Please design the finger that carries a cup jaw on a parallelogram gripper. Datum: the first link pin, x toward the cup, y outward from the hand's middle, z = 0 at mid-height.

Two pairs of links, 4 mm thick and 13.6 mm apart inside, hold it on 4 mm pins at (0, 0) and (16.5, −9.5). It must turn freely on both. The links are 10 mm wide.

The jaw lies on an outward-facing seat at y = 2.2, from x = 22.3 to 42.3. Its foot is 7 mm thick, and two M4 × 12 screws come through it at x = 27.3 and 37.3.

When the hand closes, its middle plane comes to y = −24. Grip force is 28 N at the cup's centre, x = 67.3; a jam can put 100 N there in any direction. The second finger is this one turned over about x. Beer splashes; 800 a year.

One part has to serve both sides, so I make it symmetrical about mid-height. It is milled from 6061-T6 with the outline and both pivots in one set-up, because pin spacing decides whether the jaw stays parallel. It is tumbled and anodised.

The body is 13.4 mm high and runs between the links with 0.1 mm on each side. The pivot holes are 4.05 mm.

Under the jaw the finger narrows to a tip 8 mm thick, with the seat on its outer face. The M4 threads go right through it, and the screws use 5 mm of them. The weakest section is at the first screw, 40 mm from the cup's centre, where the hole leaves 9.4 mm of height. A 100 N sideways jam gives 4,000 / (9.4 × 8² / 6) = 40 MPa there.

Its inner side reaches y = −14.5, well short of the middle plane. Behind the jaw a lug, 8 by 12 mm, stands on each face up to the links' full height of 21.6 mm.

The model, in CadQuery:

```python
"""Finger. The origin is at the robot's tool face, on the hand's middle; the first link pin, the brief's datum, is at (196.7, 35.8, 0). The axes run the same way."""

from math import cos, radians, sin
import cadquery as cq

POSE = {"finger": 20}
EDGE = 0.3
CRANK_PIVOT, GUIDE_PIVOT = cq.Vector(145, 17), cq.Vector(161.5, 7.5)
LINK_L = 55
LINK_T = 4
LINK_Z = 6.8
PIVOT_D = 4
FINGER_T = 13.4
JAW_Y = (38, 45)
JAW_X = (219, 239)
JAW_SCREWS_X = (224, 234)
FINGER_LUG = (8, 12)
FINGER_TIP_W = 8


def polar(r, angle, z=0):
    return cq.Vector(r * cos(radians(angle)), r * sin(radians(angle)), z)


def outline(corners):
    """A closed sketch. A corner's third number rounds it."""
    points = [corner[:2] for corner in corners]
    sketch = cq.Sketch().polygon(points + points[:1])
    for u, v, size in (corner for corner in corners if len(corner) == 3):
        sketch = sketch.reset().vertices(cq.NearestToPointSelector((u, v, 0))).fillet(size)
    return sketch.reset()


LINK_REACH = polar(LINK_L, POSE["finger"])


def finger_outline():
    knuckle, heel = CRANK_PIVOT + LINK_REACH, GUIDE_PIVOT + LINK_REACH
    (seat, back), (start, tip) = JAW_Y, JAW_X
    inner = seat - FINGER_TIP_W
    return outline([(knuckle.x - 5, knuckle.y + 5, 4.5), (knuckle.x - 5, knuckle.y - 3.5, 4.5), (heel.x - 2, heel.y - 5, 5), (heel.x + 4, heel.y - 5, 4),
                    (heel.x + 7, inner, 2.8), (tip, inner, 2), (tip, seat), (start - 3, seat, 2.8), (start - 3, back, 1), (knuckle.x + 7, back, 10)])


def finger_lug():
    """Behind the jaw the finger is as high as its links."""
    x, y, (length, width) = JAW_X[0] - 3 - EDGE, JAW_Y[1] - EDGE, FINGER_LUG
    return (
        cq.Workplane("XY", origin=(x - length / 2, y - width / 2, 0))
        .box(length, width, 2 * (LINK_Z + LINK_T))
        .edges("|Z")
        .fillet(1)
    )


jaw_screws = (
    cq.Workplane("XZ", origin=(0, JAW_Y[0], 0))
    .pushPoints([(x, 0) for x in JAW_SCREWS_X])
    .circle(4 / 2)
    .extrude(FINGER_TIP_W + 0.5)
)

finger = (
    cq.Workplane("XY")
    .placeSketch(finger_outline())
    .extrude(FINGER_T / 2, both=True)
    .union(finger_lug())
    .pushPoints([pivot + LINK_REACH for pivot in (CRANK_PIVOT, GUIDE_PIVOT)])
    .circle((PIVOT_D + 0.05) / 2)
    .cutThruAll()
    .cut(jaw_screws)
)

result = finger
```
